Four round-bottom test tubes, 12.0 to 12.4 mm in diameter and some with a gate mark on the tip, stand on the bottom part of a magnetic bench rack at x ±11.75, y ±12.25 mm from its centre, and it must centre their ends. Its flat top carries four magnets and a 68 x 21 mm wall, 50.5 mm tall, whose 3 mm pins reach 7 mm down at (-20, 1.5) and (20, -1.5); two M3 x 60 socket screws, with heads 5.5 mm wide and 3 mm high, rise through it at (±29, 0) and must end 4.5 mm above the wall. The bench allows 80 x 50 mm, four stick-on feet 8 mm wide and 2 mm high go underneath, ethanol is used for wiping, and the part's weight should help to hold the rack down when a tube is pulled; 500 are needed a year.

Carbon steel would draw off the magnets' field and plastic would add little weight, so the base is aluminium 6061-T6, milled from flat bar in two set-ups and anodised.

Each seat is a 90-degree cone with an 11 mm mouth, which centres either tube size. A 12 mm tube sinks 3 mm into it. A round dimple, 6 mm deep in all, leaves 3 mm under the tip for a gate mark.

The screw length sets the section: 60 − 50.5 − 4.5 leaves 5 mm under the head. A 7 mm counterbore below makes the plate 12 mm thick and hides the head 4 mm inside.

The pin holes are 3.1 mm wide and 8 mm deep, so the pins never bottom. Recesses 1 mm deep place the feet at (±26, ±14.5), outside the tubes, so pushing a tube down cannot tip the rack. The outline is 70 x 40 mm.

The model, in build123d:

```python
"""Base."""

from build123d import *

LENGTH, WIDTH, CORNER_R, EDGE_R = 70, 40, 10, 1
PITCH_X, PITCH_Y = 23.5, 24.5
BASE_T = 12
SEAT_D, SEAT_ANGLE = 11, 90  # takes the round end of a 12x75 tube
DIMPLE_D, DIMPLE_DEPTH = 6, 6
SCREW_SPAN = 58
CLEARANCE_D = 3.4
COUNTERBORE_D = 6.5
COUNTERBORE_DEPTH = 7
DOWEL_SPAN, DOWEL_STAGGER = 40, 3  # staggered, to match the wall's pins
DOWEL_SLIP_D, DOWEL_SLIP_DEPTH = 3.1, 8
FOOT_SPAN_X = 52
FOOT_SPAN_Y = 29
RECESS_D, RECESS_DEPTH = 8.5, 1


def grid(span_x, span_y=0):
    """Two places on the x axis, or four about the origin, front row first."""
    rows = (-span_y / 2, span_y / 2) if span_y else (0,)
    return [(x, y) for y in rows for x in (-span_x / 2, span_x / 2)]


PLACES = grid(PITCH_X, PITCH_Y)
SCREWS, FEET = grid(SCREW_SPAN), grid(FOOT_SPAN_X, FOOT_SPAN_Y)
DOWELS = [(way * DOWEL_SPAN / 2, way * DOWEL_STAGGER / 2) for way in (-1, 1)]  # looking at either end of the wall
DOWELS_TURNED = [(x, -y) for x, y in DOWELS]  # looking at the face that meets it

with BuildPart() as base:
    with BuildSketch():
        RectangleRounded(LENGTH, WIDTH, CORNER_R)
    extrude(amount=BASE_T)
    fillet(base.edges().filter_by(Plane.XY), EDGE_R)
    with Locations(Plane.XY.offset(BASE_T)):
        with Locations(PLACES):
            CounterSinkHole(DIMPLE_D / 2, SEAT_D / 2, DIMPLE_DEPTH - DIMPLE_D / 2, SEAT_ANGLE)
            with Locations((0, 0, DIMPLE_D / 2 - DIMPLE_DEPTH)):
                Sphere(DIMPLE_D / 2, mode=Mode.SUBTRACT)
        with Locations(DOWELS_TURNED):
            Hole(DOWEL_SLIP_D / 2, DOWEL_SLIP_DEPTH)
    with Locations(-Plane.XY):
        with Locations(SCREWS):
            CounterBoreHole(CLEARANCE_D / 2, COUNTERBORE_D / 2, COUNTERBORE_DEPTH)
        with Locations(FEET):
            Hole(RECESS_D / 2, RECESS_DEPTH)

result = base.part
```
